- Job: keeps water out of a robot's base, between its top rim and a flat lid.
- Rim: machined flat, 350 mm outside, 290 mm opening, both edges broken by 0.5 mm.
- Lid: flat painted plate, 8 mm thick, 350 mm across.
- Twelve M6 bolts on a 324 mm circle pull the lid down, the first 15° from the datum axis. It settles 1.25 mm above the rim.
- Hosed down daily, IP67, 0 to 45 °C; opened for service.
- 500 a year.

The joint is flat and wide, so a flat ring will seal it. I cut it from 1.5 mm nitrile sheet with a steel-rule die, which needs no mould. Pressed to 1.25 mm, the rubber is squeezed by 17%.

The ring is 348 mm outside and 296 mm inside. It stays 1 mm inside the lid's edge and 3 mm back from the opening, so it lies on flat metal and not on the broken edges.

The bolt holes are 7 mm, so the bolts drop through without dragging the rubber. Inside each hole 10.5 mm of rubber remains. Water that follows a bolt down still has to cross that land to get into the base.

CAD program (CadQuery, mm):

```python
"""Lid gasket."""

import cadquery as cq

GASKET_T = 1.5
HATCH_R = 175
HATCH_IN = 145
HATCH_SCREW_R = 162

result = (
    cq.Workplane("XY")
    .circle(HATCH_R - 1)
    .circle(HATCH_IN + 3)
    .polarArray(HATCH_SCREW_R, 15, 360, 12)
    .circle(7 / 2)
    .extrude(GASKET_T)
)
```
